Please design the large gear of a robot shoulder's first stage. It meshes with an 18-tooth pinion, module 1.25, 20° pressure angle, 18 mm wide, its teeth thinned by 0.04 mm, at a centre distance of 65 mm. The housings hold that distance so that the pair's backlash varies by 0.04 mm either way. It must never reach zero.

The gear sits on the input flange of a planetary reducer: a flat face 46 mm across, a 19 mm pilot that stands out 8 mm, and six M6 threads 12 mm deep on a 34 mm circle. A fixed plate lies 17 mm from the flange's face, and the gear room is 152 mm across.

Peak torque on the gear is 54 N·m, reversing, at up to 583 rpm in oil. The motor starts and stops several times a second, so inertia counts. 900 a year.

The centre distance sets the teeth: 2 × 65/1.25 − 18 = 86. The tooth force is 54/0.05375 = 1.0 kN. On a 16 mm face that bends the teeth by about 1000/(16 × 1.25 × 0.43) = 116 MPa, which is light for case-hardened 16MnCr5.

The blank is turned, drilled and hobbed soft, then hardened. The bore is ground last, with the wheel held by its teeth, so it runs true to them. Hardening swells and warps the teeth by a few hundredths of a millimetre, and they aren't ground afterwards. So the hob is set deep enough that they are still thinned by 0.04 mm at the tightest spot, when the finished wheel is rolled against a master gear. With a pinion thinned alike, the pair has at least 0.04 mm of backlash, and at most 0.12 mm plus the scatter of both gears' teeth.

A 16 mm wheel leaves 1 mm to the plate, so the six M6 heads are sunk 6.5 mm. Class 12.9 screws hold 6 × 13.9 kN × 0.12 × 17 mm = 170 N·m by friction, three times the peak. Six 20 mm holes cut the inertia and leave about 9 mm of rim under the teeth.

The part in CadQuery (millimetres):

```python
"""Input wheel. Centred on the reducer's input flange and screwed to it: six M6 of class 12.9 hold 170 N m by friction, against a peak of 54."""

import math
import cadquery as cq

LEAD = 0.5
CLEAR = {3: 3.4, 4: 4.5, 5: 5.5, 6: 6.6, 8: 9, 10: 11, 16: 17.5}
HEAD_BORE = {4: 8, 6: 11}
MODULE = 1.25
WHEEL_TEETH = 86
BACKLASH = 0.04
WHEEL_W = 16
WHEEL_BORE = 19
WHEEL_CIRCLE = 34
WHEEL_SINK = 6.5


def polar(r, angle):
    return r * math.cos(angle), r * math.sin(angle)


def tooth_gap(module, teeth, play, deep=1.25):
    """One flank of a 20 degree involute gap, from root to past the tip: (radius, angle from the gap's middle in radians)."""
    pitch = module * teeth / 2
    base, root, tip = pitch * math.cos(math.radians(20)), pitch - deep * module, pitch + 1.15 * module

    def involute(r):
        a = math.acos(base / r)
        return math.tan(a) - a

    middle = (module * math.pi / 2 + play) / 2 / pitch - involute(pitch)
    radii = [root + (tip - root) * (k / 6) ** 1.5 for k in range(7)]
    return [(r, middle + involute(r)) for r in radii]


def spur_gap(teeth, width):
    """A tooth gap, half a pitch from +x, so that a tooth stands on +x."""
    flank = tooth_gap(MODULE, teeth, BACKLASH)
    middle = math.pi / teeth
    right, left = [[polar(r, middle + side * a) for r, a in flank] for side in (-1, 1)]
    return (
        cq.Workplane("XY")
        .moveTo(*right[0])
        .spline(right[1:], includeCurrent=True)
        .lineTo(*polar(1.05 * flank[-1][0], middle))
        .lineTo(*left[-1])
        .spline(left[-2::-1], includeCurrent=True)
        .close()
        .extrude(width)
    )


tip = MODULE * (WHEEL_TEETH + 2)
wheel = (
    cq.Workplane("XY")
    .circle(tip / 2)
    .circle(WHEEL_BORE / 2)
    .extrude(WHEEL_W)
    .edges("%CIRCLE")
    .chamfer(LEAD)
)
wheel = (
    wheel.faces(">Z")
    .workplane(origin=(0, 0, 0))
    .polarArray(WHEEL_CIRCLE / 2, 0, 360, 6)
    .cboreHole(CLEAR[6], HEAD_BORE[6], WHEEL_SINK)
    .polarArray(33, 30, 360, 6)  # lightening holes
    .hole(20)
)

gap = spur_gap(WHEEL_TEETH, WHEEL_W).val()
gaps = (
    cq.Workplane("XY")
    .polarArray(0, 0, 360, WHEEL_TEETH)
    .eachpoint(lambda loc: gap.moved(loc))
)

result = wheel.cut(gaps)
```
